At the front of a painting robot's forearm this part holds the outer ring of a 60 × 90 × 13 crossed roller bearing and a 70 × 85 × 8 shaft seal ahead of it, under a tilting moment of about 70 N·m at rest and 200 N·m when the arm accelerates. From the forearm's 116 mm flange face, a 90 mm spigot enters 5 mm and must clamp the ring, twelve M5 screws come through the flange on a 103 mm circle at 15° and every 30° after it, and a rotating flange starts at 31 mm. Six M5 cap screws in that rotating flange, on the same circle from 0°, must be withdrawn rearward past this part, a 4 mm gauge pin must pass at 30°, and 200 are needed a year for a booth full of overspray.

Everything is round and concentric, so the part is turned from thick 6061 tube with both seats on one axis. It is 116 mm across to match the flange and 29.9 mm long.

The bearing seat is 90 mm in diameter and 17.9 mm deep. Ring and spigot together need 18 mm, so the flanges stay 0.1 mm apart and the screws clamp the ring. A 4 mm shoulder of 80 mm bore separates the ring from the 85 mm seal seat.

Twelve M5 threads, 11 mm deep, take the flange screws. At 200 N·m the most loaded one carries 4 × 200/(12 × 0.103) = 650 N.

Between them run six 9 mm through holes, which let the 8.5 mm screw heads pass. They leave 2 mm of wall on each side, which is the thinnest place. The pin hole is reamed to 4 mm.

The part in CadQuery (millimetres):

```python
"""Roll bearing housing. z = 0 is its rear face, 0.1 mm ahead of the forearm's flange face; z points forward, to the rotating flange."""

import math
import cadquery as cq

PITCH = 0.8  # M5, ISO 261, coarse
LEAD_IN = 0.5  # chamfer of seats and shaft ends
NIP = 0.1  # bearing ring and spigot together are so much longer than the seat, so the screws clamp the ring
ROLL_PIN = 4
DRILL_POINT = 140

ROLL_BEARING_OD, ROLL_BEARING_B = 90, 13
ROLL_SEAL_OD, ROLL_SEAL_B = 85, 8
SHELL_SPIGOT = 5
BELL_D, BELL_CIRCLE, ROLL_ZERO_ANGLE = 116, 103, 30
HUB_ACCESS = 9
BELL_L = 30 - NIP
BELL_BORE = 80
BELL_SCREW, BELL_SCREW_DEPTH = 5, 11
BELL_SEAT = SHELL_SPIGOT + ROLL_BEARING_B - NIP  # the shell's spigot clamps the outer ring
SEAL_SEAT = BELL_L - ROLL_SEAL_B


def polar(radius, angle):
    return radius * math.cos(math.radians(angle)), radius * math.sin(math.radians(angle))


def spun(corners):
    """A solid of revolution about z from corners (radius, height)."""
    return cq.Workplane("XZ").polyline(corners).close().revolve(360, (0, 0), (0, 1))


def tapped(d, depth, pitch):
    """What a tapped hole takes away, from z = 0 upwards."""
    r = d / 2
    core = r - pitch / 2
    floor = depth + 2 * pitch
    tip = floor + core / math.tan(math.radians(DRILL_POINT / 2))
    return spun([(0, 0), (r, 0), (r, depth), (core, depth), (core, floor), (0, tip)])


outer, seat, bore, seal = BELL_D / 2, ROLL_BEARING_OD / 2, BELL_BORE / 2, ROLL_SEAL_OD / 2

bell = spun(
    [
        # outside
        (outer - LEAD_IN, 0),
        (outer, LEAD_IN),
        (outer, BELL_L - LEAD_IN),
        (outer - LEAD_IN, BELL_L),
        # seal seat
        (seal + LEAD_IN, BELL_L),
        (seal, BELL_L - LEAD_IN),
        (seal, SEAL_SEAT),
        # shoulder between seal and bearing
        (bore + LEAD_IN, SEAL_SEAT),
        (bore, SEAL_SEAT - LEAD_IN),
        (bore, BELL_SEAT + LEAD_IN),
        (bore + LEAD_IN, BELL_SEAT),
        # bearing seat
        (seat, BELL_SEAT),
        (seat, LEAD_IN),
        (seat + LEAD_IN, 0),
    ]
)

# screw holes in the rear face
screw_hole = tapped(BELL_SCREW, BELL_SCREW_DEPTH, PITCH).val()
bell = bell.cut(
    cq.Workplane("XY")
    .polarArray(BELL_CIRCLE / 2, 15, 360, 12)
    .eachpoint(lambda loc: screw_hole.moved(loc))
)

# access holes to the hub's screws, and the roll zero pin's hole
bell = (
    bell.copyWorkplane(cq.Workplane("XY"))
    .polarArray(BELL_CIRCLE / 2, 0, 360, 6)
    .circle(HUB_ACCESS / 2)
    .cutBlind(BELL_L)
    .copyWorkplane(cq.Workplane("XY"))
    .pushPoints([polar(BELL_CIRCLE / 2, ROLL_ZERO_ANGLE)])
    .circle(ROLL_PIN / 2)
    .cutBlind(BELL_L)
)

result = bell
```
